The needle of a small gas valve needs a threaded guide that closes the valve's body and limits how far the needle opens. That guide is your part.

Datum is the mouth of the body, which is 12 mm across outside and has an M9 × 1 thread, 12.5 mm deep. The needle runs through the middle on an M5 × 0.5 thread. Its piston must stop against your part 11 mm inside the mouth. Outside, the knob's hub starts 22 mm from the mouth when the valve is shut, and moves outward as it opens.

The needle's own ring holds the gas back, so your part needn't seal. It must guide the needle truly, because the point enters a 2 mm seat. Opened hard against the stop, anticlockwise, the knob passes on 1 N·m. The valve is nickel-plated; 180 a year.

True running comes from how the part is made: the outer and inner threads are cut in one set-up, so they share an axis. It is turned from 13 mm hexagon bar in free-cutting brass and nickel-plated.

The M9 end is 11 mm long, which puts its face exactly where the piston must stop. A 2 mm relief at the shoulder lets it screw home. The M5 × 0.5 thread fills the inner 12 mm, a long guide for its diameter; the rest is drilled out to 5.2 mm, so that no more fine thread is cut than is needed.

The hexagon is 13 mm long, which leaves 9 mm to the knob for a spanner. It has a groove 12 mm across behind its 2 mm collar.

The weakest section is the relief, 7.7 mm outside and 5 mm inside; 1 N·m gives 14 MPa there. Opening hard tends to unscrew the bonnet, so it is fitted with thread locker.

The model, in CadQuery:

```python
"""Bonnet."""

from math import radians, sqrt, tan
import cadquery as cq

FINE = 1
RELIEF = 2
BONNET_HEX, BONNET_L, BONNET_COLLAR, BONNET_WAIST = 13, 13, 2, 12
BONNET_D = 9
BONNET_THREAD = 11
BONNET_TAP = 12
NEEDLE_D = 5
CHAMFER = 1
POINT = tan(radians(31))  # rise of a drill's point for each millimetre of radius


def revolved(*points):
    """A solid of revolution from (radius, z) corners."""
    return cq.Workplane("XZ").polyline(points).close().revolve(360, (0, 0, 0), (0, 1, 0))


def hexagon(across, height, z=0):
    return cq.Workplane("XY", origin=(0, 0, z)).polygon(6, 2 * across / sqrt(3)).extrude(height)


def drilled(d, depth, z=0):
    """What a drill takes away above z, with its point."""
    return revolved((0, z), (d / 2, z), (d / 2, z + depth), (0, z + depth + d / 2 * POINT))


def male_end(d, length, neck=RELIEF, pitch=FINE):
    """Corners of a male thread that rises from a shoulder at z = 0, with its relief and lead."""
    root = d / 2 - 0.65 * pitch
    return [(root, 0), (root, neck), (d / 2, neck), (d / 2, length - 0.65 * pitch), (root, length)]


def fitting(across, length, thread_d, thread_l):
    """A chamfered hexagon below z = 0 with a male thread above it."""
    flat, corner = across / 2, across / sqrt(3) + 0.1
    return revolved(
        (0, -length),
        (flat, -length),
        (corner, CHAMFER - length),
        (corner, -CHAMFER),
        (flat, 0),
        *male_end(thread_d, thread_l),
        (0, thread_l),
    ).intersect(hexagon(across, length + thread_l, -length))


waist = (
    cq.Workplane("XY", origin=(0, 0, -BONNET_COLLAR - RELIEF))
    .circle(BONNET_HEX)
    .circle(BONNET_WAIST / 2)
    .extrude(RELIEF)
)

result = (
    fitting(BONNET_HEX, BONNET_L, BONNET_D, BONNET_THREAD)
    .cut(waist)
    .faces(">Z")
    .workplane()
    .hole(NEEDLE_D)
    .cut(drilled(NEEDLE_D + 0.2, BONNET_L + BONNET_THREAD - BONNET_TAP, -BONNET_L))
)
```
